This fixed plate tops a toy robot arm's base and carries its turning column; positions are from the swivel axis, x forward, y left. A 26 mm journal turns in it between 50 mm thrust washers, two lugs 5 mm square slide at y -31 and -15 with middles from x -80.2 to -32 and must stop at the front, and 10 x 2.5 tabs rise crosswise at (1, -40), (8, -40), (-106, -35), (-106, -11), (-110.5, -23), (-134, -23) and (37, -28), and at (28, 24) turned -51°. Covers 2 mm thick stand along (-143, -48), (46, -48), (52, -42), (52, 20), (40, 35), (-30, 35), (-68, 2), (-143, 2), with slots for 14 mm tabs at x -115, -52, 22 right and 5, -105 left, 10 mm at y -29, 6 front and -38, -8 rear, and 8 mm mid-corner front left; 30,000 yearly, tipping moment about 0.35 N m.

Everything here is a position in one plane, so the deck is a single profile laser-cut from 2.5 mm MDF.

- **Journal:** the hole is 26.5 mm, which leaves 0.25 mm all round. The plain board about it is the track for both thrust washers.
- **Lugs:** two slots 5.5 mm wide guide them. The front ends lie at x -27.8, and their round corners catch the square lugs just after the last working position, so the deck is the swivel's stop at that end.
- **Supports:** eight slots take the tabs from below. Each is 9.92 mm long for a 10 mm tab, 2.7 mm wide at its ends and 2.42 at a waist, so it grips by length even if the board's thickness varies.
- **Covers:** the edge follows their inner faces. Its tabs stand out 3.5 mm: 2 through the cover and 1.5 beyond. Corners have a 3 mm radius, to clear the round inside of a folded cover.

The part in CadQuery (millimetres):

```python
"""Deck."""

from math import atan2, degrees
import cadquery as cq

T = 2.5  # fibreboard, bought with its face printed
FOAM = 2
FOLD_R = 2  # foam board is packed flat and folded by hand along its scores; the folds are round
GRIP = 0.08  # a slot in fibreboard is this much shorter than its tab, and as much narrower at its waist
SLOT_PLAY = 0.2  # at its ends a slot passes the thickest board, which only has to crush the waist
PLAY = 0.25  # between plates that move past each other
TAB, LONG_TAB = 10, 14
TAB_R = 1
PROUD = 1.5  # a tab beyond a cover
CLEAR = 1
FRONT_X, REAR_X = 52, -143
STRAIGHT_Y = -48
WAIST_Y = 2
BULGE_Y = 35
NOSE = [(46, STRAIGHT_Y), (FRONT_X, -42), (FRONT_X, 20), (40, BULGE_Y)]
FLANK = [NOSE[-1], (-30, BULGE_Y), (-68, WAIST_Y), (REAR_X, WAIST_Y)]
SIDE_TABS = (-115, -52, 22)
FRONT_TABS = (-29, 6)
REAR_TABS = (-38, -8)
FLANK_TABS = [(5, BULGE_Y), (-105, WAIST_Y)]
CORNER_TAB = 8
FRONT_WALL_X, FRONT_WALL_TAB = 37, -28
PILLAR = (28, 24)
PILLAR_TURN = -51
MIDDLE_Y = -23  # of the base's narrow part
CRADLE_X = -106
COLLAR_X = -110.5
CRADLE_TABS = 12
BULKHEAD_X = -134
TRACK_FROM = -97
TRACK_TO = -27.8
TRACK_Y = 8
LUG_W = 5
GUIDE_X = (1, 8)
GUIDE_Y = -40
JOURNAL_D = 26


def bearing(a, b):
    return degrees(atan2(b[1] - a[1], b[0] - a[0]))


def both_sides(*points):
    """Points on the +y side, then their mirror images on the way back."""
    return [*points, *((x, -y) for x, y in reversed(points) if y)]


def tabs(points, turn, high, width=TAB):
    """Tabs that stand out toward "turn"."""
    tab = (
        cq.Workplane("XY")
        .box(high + 2 * TAB_R, width, T, centered=(True, True, False))
        .edges("|Z")
        .fillet(TAB_R)
        .translate((high / 2 - TAB_R, 0, 0))
        .rotate((0, 0, 0), (0, 0, 1), turn)
        .val()
    )
    return cq.Workplane("XY").pushPoints(points).eachpoint(lambda loc: tab.moved(loc))


def slots(points, turn=0):
    """Waisted slots for tabs, with their length toward "turn". Their ends grip cut edge on cut edge, whatever the board's thickness."""
    x, end, waist = (TAB - GRIP) / 2, (T + SLOT_PLAY) / 2, (T - GRIP) / 2
    slot = (
        cq.Workplane("XY")
        .polyline(both_sides((-x, end), (0, waist), (x, end)))
        .close()
        .extrude(T)
        .rotate((0, 0, 0), (0, 0, 1), turn)
        .val()
    )
    return cq.Workplane("XY").pushPoints(points).eachpoint(lambda loc: slot.moved(loc))


CRADLE_Y = [MIDDLE_Y - CRADLE_TABS, MIDDLE_Y + CRADLE_TABS]
GUIDES = [(x, GUIDE_Y) for x in GUIDE_X]
COVER_TAB = FOAM + PROUD
CORNER, CORNER_WAY = tuple((a + b) / 2 for a, b in zip(*NOSE[2:])), bearing(*NOSE[2:]) - 90

plate = (
    cq.Workplane("XY")
    .polyline([(REAR_X, STRAIGHT_Y), *NOSE, *FLANK[1:]])
    .close()
    .extrude(T)
    .edges("|Z")
    .fillet(FOLD_R + CLEAR)
    .union(tabs([(x, STRAIGHT_Y) for x in SIDE_TABS], -90, COVER_TAB, LONG_TAB))
    .union(tabs(FLANK_TABS, 90, COVER_TAB, LONG_TAB))
    .union(tabs([(FRONT_X, y) for y in FRONT_TABS], 0, COVER_TAB))
    .union(tabs([CORNER], CORNER_WAY, COVER_TAB, CORNER_TAB))
    .union(tabs([(REAR_X, y) for y in REAR_TABS], 180, COVER_TAB))
)

journal = cq.Workplane("XY").circle(JOURNAL_D / 2 + PLAY).extrude(T)
tracks = (
    cq.Workplane("XY")
    .pushPoints([((TRACK_FROM + TRACK_TO) / 2, MIDDLE_Y + s * TRACK_Y) for s in (-1, 1)])
    .slot2D(TRACK_TO - TRACK_FROM, LUG_W + 2 * PLAY)
    .extrude(T)
)

result = (
    plate.cut(journal)
    .cut(tracks)
    .cut(slots(GUIDES + [(CRADLE_X, y) for y in CRADLE_Y] + [(COLLAR_X, MIDDLE_Y), (BULKHEAD_X, MIDDLE_Y), (FRONT_WALL_X, FRONT_WALL_TAB)], 90))
    .cut(slots([PILLAR], PILLAR_TURN))
)
```
